An elbow hub on a robot turns on a fixed 60 mm shaft and runs in grease; its open end has to be shut against dust and splashes, and grease must go in without opening it. From the hub's outer face inward, the 95 H7 bore holds a locknut 80 mm in diameter between 7 and 18 mm deep, a taper roller bearing's inner ring from 18 and its outer ring from 23.5. The shaft ends 3 mm below the face. Around the bore are six M6 threads, 13 deep, on a 118 circle, and the hub measures about 142 across. The closure turns with the hub and carries no load. We need 300 a year.

Nut and shaft stand still while the cover turns around them, so clearance shapes the inside. A recess of 85 mm leaves 2.5 mm around the nut, and its floor is level with the hub's face, 3 mm above the shaft's end.

The spigot is 94.9 mm in diameter and 18 long. It centres the cover in the bore and stops 5.5 mm before the bearing's outer ring.

The flange covers the hub at 140 mm diameter. It is 8 mm thick, which sinks the six M6 countersunk heads and gives a grease plug, M10 x 1, a full thread. That plug sits 31 mm off centre, over the shaft's edge, so grease can run in over the nut.

It is turned from C45 bar, then drilled and painted.

The part in build123d (millimetres):

```python
"""Hub cover."""

import math
from collections import namedtuple
from build123d import *

STOCK = 4
LEAD_IN = 1
PITCH = {3: 0.5, 4: 0.7, 5: 0.8, 6: 1, 8: 1.25, 10: 1.5, 12: 1.75, 16: 2}                    # ISO 261 coarse
TAP_DRILL = {3: 2.5, 4: 3.3, 5: 4.2, 6: 5, 8: 6.8, 10: 8.5, 12: 10.2, 16: 14}
CLEAR = {3: 3.4, 4: 4.5, 5: 5.5, 6: 6.6, 8: 9, 10: 11, 12: 13.5, 16: 17.5}                   # ISO 273 medium
HUB_D = 140
TRIANGLE_BEARING = (60, 95, 23, 17.5)


def plus(a, b):
    return tuple(p + q for p, q in zip(a, b))


def polar(r, angle, about=(0, 0)):
    return (about[0] + r * math.cos(math.radians(angle)), about[1] + r * math.sin(math.radians(angle)))


def circle_of(d, count, start=0, about=(0, 0)):
    """Places evenly spaced on a pitch circle."""
    return [polar(d / 2, start + 360 * k / count, about) for k in range(count)]


def grid_of(w, h, about=(0, 0)):
    return [plus(about, (i * w / 2, j * h / 2)) for i, j in ((-1, -1), (1, -1), (1, 1), (-1, 1))]


def oblong(w, h, r, about=(0, 0)):
    return [(*p, r) for p in grid_of(w - 2 * r, h - 2 * r, about)]


def contour(arcs, inset=0.0, z=0.0):
    """The closed line round arcs (x, y, radius) and along their common tangents, drawn in by inset."""
    arcs = [(Vector(x, y, z), r - inset) for x, y, r in arcs]
    if len(arcs) == 1:
        return Wire.make_circle(arcs[0][1], Plane(arcs[0][0]))
    normals = [math.atan2((q - p).Y, (q - p).X) - math.acos((r - s) / (q - p).length) for (p, r), (q, s) in zip(arcs, arcs[1:] + arcs[:1])]
    on = lambda k, angle: arcs[k][0] + Vector(math.cos(angle), math.sin(angle)) * arcs[k][1]
    edges = []
    for k, (_, r) in enumerate(arcs):
        start, end = normals[k - 1], normals[k]
        sweep = (end - start) % math.tau if r > 0 else -((start - end) % math.tau)
        edges += [Edge.make_three_point_arc(on(k, start), on(k, start + sweep / 2), on(k, end)), Edge.make_line(on(k, end), on((k + 1) % len(arcs), end))]
    return Wire(edges)


def section(points):
    """Half section (radius, z) of a round piece, ready to revolve."""
    return Plane.XZ * Face(Wire.make_polygon(points))


def turned(points, on=Plane.XY):
    return Solid.revolve(section(points), 360, Axis.Z).moved(on.location)


def band(inner, outer, low, high, edge=0.0):
    """Half section of a ring between two diameters, its edges broken."""
    a, b = inner / 2, outer / 2
    if not edge:
        return [(a, low), (b, low), (b, high), (a, high)]
    return [(a + edge, low), (b - edge, low), (b, low + edge), (b, high - edge), (b - edge, high), (a + edge, high), (a, high - edge), (a, low + edge)]


Facing = namedtuple("Facing", "name on at d inner over", defaults=(0, STOCK + 2))       # a pad faced down to the plane, inside a circle
Flat = namedtuple("Flat", "name on at w h over", defaults=(STOCK + 2,))                 # the same inside a rectangle
Seat = namedtuple("Seat", "name on at d depth cored start fit cone", defaults=(0, 0, True, 0))   # a bore from start to depth, opened from a cored hole; cone: an O-ring's lead-in
Drilled = namedtuple("Drilled", "name on at d depth sink over", defaults=(None, 0))      # sink: (diameter, depth) of a counterbore, (diameter, None) of a countersink
Tapped = namedtuple("Tapped", "name on at m depth over fine", defaults=(0, 0))          # fine: the pitch, if it is not the usual one
Reamed = namedtuple("Reamed", "name on at d depth")
MILL_R = 10


def side(out, level):
    """The plane that faces along an axis, at that coordinate."""
    normal = Vector(*((axis == out[1]) * (1 if out[0] == "+" else -1) for axis in "XYZ"))
    return Plane(Vector(*((axis == out[1]) * level for axis in "XYZ")), (0, 1, 0) if out[1] == "X" else (1, 0, 0), normal)


def spot(on, place):
    """A place on such a plane, given by the piece's other two coordinates in their order; None is the plane's origin."""
    if place is None:
        return on.origin
    rest = iter(place)
    return Vector(*(o if abs(n) > 0.5 else next(rest) for o, n in zip(on.origin, on.z_dir)))


def point_of(d):
    """Length of a drill's point: carbide drills, and high-speed steel above 25 mm."""
    return d / 2 / math.tan(math.radians((140 if d <= 25 else 118) / 2))


def pitch_of(f):
    return f.fine or PITCH[f.m]


def tap_drill(f):
    return f.m - f.fine if f.fine else TAP_DRILL[f.m]


def drill_depth(f):
    return f.depth + 3 * pitch_of(f) if isinstance(f, Tapped) else f.depth + 0.5 if isinstance(f, Reamed) else f.depth


def swept(f):
    """The room that a feature's tools clear, about the z axis."""
    if isinstance(f, Flat):
        return Solid.extrude(Face(contour(oblong(f.w, f.h, MILL_R))), (0, 0, f.over))
    if isinstance(f, Facing):
        return turned(band(f.inner, f.d, 0, f.over))
    if isinstance(f, Seat):
        r, lead = f.d / 2, f.cone or LEAD_IN * (f.fit and f.start <= 10)
        mouth = [(r, -f.start - lead), (r + lead * math.tan(math.radians(30 if f.cone else 45)), -f.start)] if lead else [(r, -f.start)]
        return turned([(0, -f.depth), (r, -f.depth), *mouth, (0, -f.start)])
    deep = drill_depth(f)
    if isinstance(f, Tapped):
        core = tap_drill(f) / 2
        return turned([(0, -deep - point_of(2 * core)), (core, -deep), (core, -f.depth), (f.m / 2, -f.depth), (f.m / 2, f.over), (0, f.over)])
    if isinstance(f, Reamed):
        core = f.d / 2 - 0.1
        return turned([(0, -deep - point_of(2 * core)), (core, -deep), (core, -f.depth), (f.d / 2, -f.depth), (f.d / 2, -0.5), (f.d / 2 + 0.5, 0), (0, 0)])
    r, (wide, sunk) = f.d / 2, f.sink or (f.d, 0)
    mouth = [(r, r - wide / 2), (wide / 2, 0)] if sunk is None else [(r, -sunk), (wide / 2, -sunk), (wide / 2, f.over)] if f.sink else [(r, f.over)]
    return turned([(0, -deep - point_of(f.d)), (r, -deep), *mouth, (0, mouth[-1][1])])


def cut(features):
    """Takes each feature, at each of its places, from the piece that is being built."""
    add([room.moved(Plane(spot(f.on, p), f.on.x_dir, f.on.z_dir).location) for f in features for room in [swept(f)] for p in f.at], mode=Mode.SUBTRACT)


HUB_COVER_PCD = 118
HUB_COVER_SPIGOT = 18


def shaft(*steps, edge=0.5):
    """Half section of a solid piece from (diameter, from, to) steps, with a chamfer at each end; a cone has a second diameter after them."""
    points = list(dict.fromkeys(p for d, a, b, *far in steps for p in ((d / 2, a), ((far or [d])[0] / 2, b))))
    (r0, z0), (r1, z1) = points[0], points[-1]
    return [(0, z0), (r0 - edge, z0), (r0, z0 + edge), *points[1:-1], (r1, z1 - edge), (r1 - edge, z1), (0, z1)]


def cupped(outside, d, depth):
    """The same with a recess in its lower end."""
    z = outside[0][1]
    return [(0, z + depth), (d / 2, z + depth), (d / 2, z), *outside[1:]]


def countersunk(name, face, places, m, through):
    return Drilled(name, side("+Z", face), places, CLEAR[m], through + 1, (round(2.24 * m, 2), None))


COVER_T = 8
HUB_COVER = cupped(shaft((TRIANGLE_BEARING[1] - 0.1, -HUB_COVER_SPIGOT, 0), (HUB_D, 0, COVER_T), edge=1), 85, HUB_COVER_SPIGOT)
HUB_COVER_CUTS = [countersunk("screws", COVER_T, circle_of(HUB_COVER_PCD, 6), 6, COVER_T), Tapped("grease plug", side("+Z", COVER_T), [(0, 31)], 10, COVER_T + 2, fine=1)]
half_section = HUB_COVER
features = HUB_COVER_CUTS

with BuildPart() as piece:
    with BuildSketch(Plane.XZ):
        Polygon(*half_section, align=None)
    revolve(axis=Axis.Z)
    if features:
        cut(features)

result = piece.part
```
